A heavy bank of arms swings through about 98° on two hinges, and each hinge needs a pin. In the fixed part are two self-lubricating bushes, 40 mm bore and 30 mm long, their outer flange faces 106 mm apart. The bank straddles them with two ears 15 mm thick, 112 mm apart inside, also bored 40 mm; screws in the ears will keep the pin turning with the bank. A hinge carries about 10 kN with a sheet held nearly flat, and 22 kN if the drive stalls there. The pin goes in from one side after the bank is in place, and must come out again for new bushes. Glass dust is always present. 240 pins are made a year.

Bushes and ears fix the diameter at 40 mm, so what remains is fit, length and how the pin is held. I turn it from C45 and zinc plate it. The shank is 39.92 mm, which leaves 0.08 mm of play in the bushes.

Each side carries 11 kN in a stall, on 25.5 mm between the middle of a bush and the middle of an ear. On this shank that is about 45 MPa, low for C45. The bushes see 22,000 / (2 × 30 × 40) = 9 MPa.

A head 50 mm across and 4 mm thick bears on one ear. The shank is 142.5 mm long against 142 mm over the ears, so a cap screwed to the M8 thread in its tip holds the pin without squeezing the ears. With the cap off and the ears' screws slackened, the pin slides out toward its head.

The part in CadQuery (millimetres):

```python
"""Hinge pin."""

import cadquery as cq

PLAY = 0.5  # endways, beside each bush flange
PIN_PLAY = 0.08
HINGE_PIN, HINGE_BOSS, HINGE_BUSH = 40, (70, 100), (46, 30, 56, 3)  # bush: outside, length, flange, its thickness
EAR_T = 15
HINGE_FLOAT = 3  # beside each boss: shims locate the bank at its first hinge, and the second floats


def turned(*profile):
    """A round piece about z, from its half section as (diameter, z)."""
    return (
        cq.Workplane("XZ")
        .polyline([(d / 2, z) for d, z in profile])
        .close()
        .revolve(360, (0, 0), (0, 1))
    )


def pin_profile(d, length):
    """The head bears on z = 0, the shank points to -z."""
    shank = d - PIN_PLAY
    return [(shank - 2, -length), (shank, 1 - length), (shank, 0), (d + 10, 0), (d + 10, 3), (d + 8, 4)]


def pin(d, length):
    """A headed pin, tapped M8 at its tip."""
    return turned((0, 23 - length), (6.8, 21 - length), (6.8, 16 - length), (8, 16 - length), (8, -length), *pin_profile(d, length), (0, 4))


result = pin(HINGE_PIN, HINGE_BOSS[1] + 2 * (HINGE_BUSH[3] + HINGE_FLOAT + EAR_T) + PLAY)
```
